Part: the fitting that joins a prosthetic foot to the leg's tube and lets the prosthetist set the foot's tilt.

1. Datum: centre of the foot's steel dome, radius 25. On the dome stands a four-sided boss, 16 mm across at its tip, which lies 35 above the datum; its flanks narrow downward at 8°, and its corners are turned to 18.5 across.
2. Tilt: 7° in any direction, set with a 4 mm key and then locked.
3. At full tilt it must stay clear of a round well, 40 wide, whose floor lies 17 above the datum.
4. Above comes a light-alloy tube, 30 outside and 24 inside, cut to length for each wearer. At its foot the bore is coned out to 27, over a length of 4. Its lower end should lie no more than 50 above the datum. This joint is never undone.
5. Ultimate load: 4,025 N, bending the dome with 499 N m and the tube's foot with 480 N m, and twisting with 25 N m.
6. Rain and sweat. No titanium. 300 a year.

Bending decides the material. The tube fits over a stub of 23.8 mm with an 18 mm bore, and 480 N m give it about 540 MPa, 560 with the thrust. So it is stainless steel 420, turned, milled and hardened to 44 HRC, with a yield of about 1,200 MPa.

Below, a hollow spherical seat rests on the dome. Four M8 holes slope 8°, so that set screws bear square on the boss and draw the seat down. One screw takes most of the 499 N m over a 30 mm lever, about 16 kN, which loads the wall round its hole hard; that needs a test. Four milled lobes give the boss's corners room at full tilt.

The tube stands on a shoulder 44 above the datum. The stub is 36 long, with 0.1 mm all round for epoxy. A cove eases its root, and its wall thins from 2.9 to 1.15 mm toward the tip, so that load passes gradually into the tube.

The part in OpenSCAD (millimetres):

```openscad
// Tube adapter.

$fn = 96;
ARC_STEPS = 16;

DOME_R = 25;
NECK_Z = 23;
BOSS_H = 12;
BOSS_W = 16;
FLANK_ANGLE = 8;
TIP_Z = NECK_Z + BOSS_H;
RIM_Z = 19.5;
RIM_D = 33;
BARREL_D = 38;
MOUTH_D = 23.4;
CAVITY_D = 27;
CONE_Z = 32.5;
// room for the boss's corners at full tilt in any direction
LOBE_D = 10;
LOBE_AT = 9;
LOBE_Z = 35;
SET_SCREW = [8, 14];  // 5 mm of thread hold at full tilt; one length serves the whole range, and stands 2 proud when upright
SET_SCREW_Z = 29.5;
SIDES = [0, 90, 180, 270];  // front, outer, rear, inner
TUBE_D = 30;
TUBE_WALL = 3;
TUBE_BORE = TUBE_D - 2 * TUBE_WALL;
TUBE_CROWN_Z = 28;
TUBE_BLEND_Z = 40;
TUBE_SEAT_Z = 44;  // the shoulder that the tube stands on; its seam is a hairline
CAVITY_END_Z = 36;
STUB_L = 36;
STUB_PLAY = 0.2;  // the play is the epoxy's
// its wall thins toward the tip, which spares the tube
STUB_BORE = 18;
STUB_TIP_BORE = 21.5;
STUB_BORE_Z = 50;
// a long cove at its root, which the tube's mouth clears
STUB_ROOT_R = 6;
STUB_ROOT_H = 1.5;
LEAD_IN = 0.5;

function leg(hypotenuse, other) = sqrt(max(hypotenuse^2 - other^2, 0));

function on_dome(angle) = DOME_R * [sin(angle), cos(angle)];

FLANK_AT_SCREW = BOSS_W / 2 - (TIP_Z - SET_SCREW_Z) * tan(FLANK_ANGLE);

// The points between flat and other on the arc that runs along z at flat and passes through other; back lists them from other to flat.
function arc_between(flat, other, back = false) =
    let (
        dr = other[0] - flat[0],
        dz = other[1] - flat[1],
        radius = (dr * dr + dz * dz) / (2 * abs(dr)),
        sweep = asin(dz / radius)
    )
    [
        for (i = [1 : ARC_STEPS - 1])
            let (a = sweep * (back ? ARC_STEPS - i : i) / ARC_STEPS)
            [flat[0] + sign(dr) * radius * (1 - cos(a)), flat[1] + radius * sin(a)]
    ];

// A receiver's outside: from the rim over its crown, and in an S up to the neck.
function barrel(crown_z, neck_d, neck_z) =
    let (
        rim = [RIM_D / 2, RIM_Z],
        crown = [BARREL_D / 2, crown_z],
        neck = [neck_d / 2, neck_z],
        turn = crown + (neck - crown) * 2 / 3
    )
    [
        rim,
        each arc_between(crown, rim, back = true),
        crown,
        each arc_between(crown, turn),
        turn,
        each arc_between(neck, turn, back = true),
        neck
    ];

MOUTH_ANGLE = asin(MOUTH_D / 2 / DOME_R);
RIM_ANGLE = acos(RIM_Z / DOME_R);
RECEIVER_BORE = [
    [CAVITY_D / 2, CONE_Z],
    for (i = [0 : ARC_STEPS]) on_dome(MOUTH_ANGLE + (RIM_ANGLE - MOUTH_ANGLE) * i / ARC_STEPS)
];
STUB_R = (TUBE_BORE - STUB_PLAY) / 2;
STUB_END_Z = TUBE_SEAT_Z + STUB_L;
STUB_ROOT_L = leg(STUB_ROOT_R, STUB_ROOT_R - STUB_ROOT_H);
COVE_FOOT = [STUB_R + STUB_ROOT_H, TUBE_SEAT_Z];
COVE_TOP = [STUB_R, TUBE_SEAT_Z + STUB_ROOT_L];
ADAPTER_OUTSIDE = [
    each barrel(TUBE_CROWN_Z, TUBE_D, TUBE_BLEND_Z),
    [TUBE_D / 2, TUBE_SEAT_Z],
    COVE_FOOT,
    each arc_between(COVE_TOP, COVE_FOOT, back = true),
    COVE_TOP,
    [STUB_R, STUB_END_Z - LEAD_IN],
    [STUB_R - LEAD_IN, STUB_END_Z]
];
ADAPTER_BORE = [
    [STUB_TIP_BORE / 2, STUB_END_Z],
    [STUB_BORE / 2, STUB_BORE_Z],
    [STUB_BORE / 2, TUBE_SEAT_Z],
    [CAVITY_D / 2, CAVITY_END_Z]
];

// Along a set screw that bears square on a flank, from its tip outward.
module set_screw_place(bearing) {
    rotate([0, 0, bearing])
        translate([FLANK_AT_SCREW, 0, SET_SCREW_Z])
            rotate([0, 90 + FLANK_ANGLE, 0])
                children();
}

// The lobes and tapped holes of a receiver, to be subtracted.
module receiver_openings() {
    for (bearing = SIDES) {
        rotate([0, 0, bearing + 45])
            translate([LOBE_AT, 0, RIM_Z])
                cylinder(d = LOBE_D, h = LOBE_Z - RIM_Z);
        set_screw_place(bearing)
            translate([0, 0, 3])
                cylinder(d = SET_SCREW[0], h = SET_SCREW[1] - 3);
    }
}

module adapter() {
    difference() {
        rotate_extrude()
            polygon(concat(ADAPTER_OUTSIDE, ADAPTER_BORE, RECEIVER_BORE));
        receiver_openings();
    }
}

adapter();
```
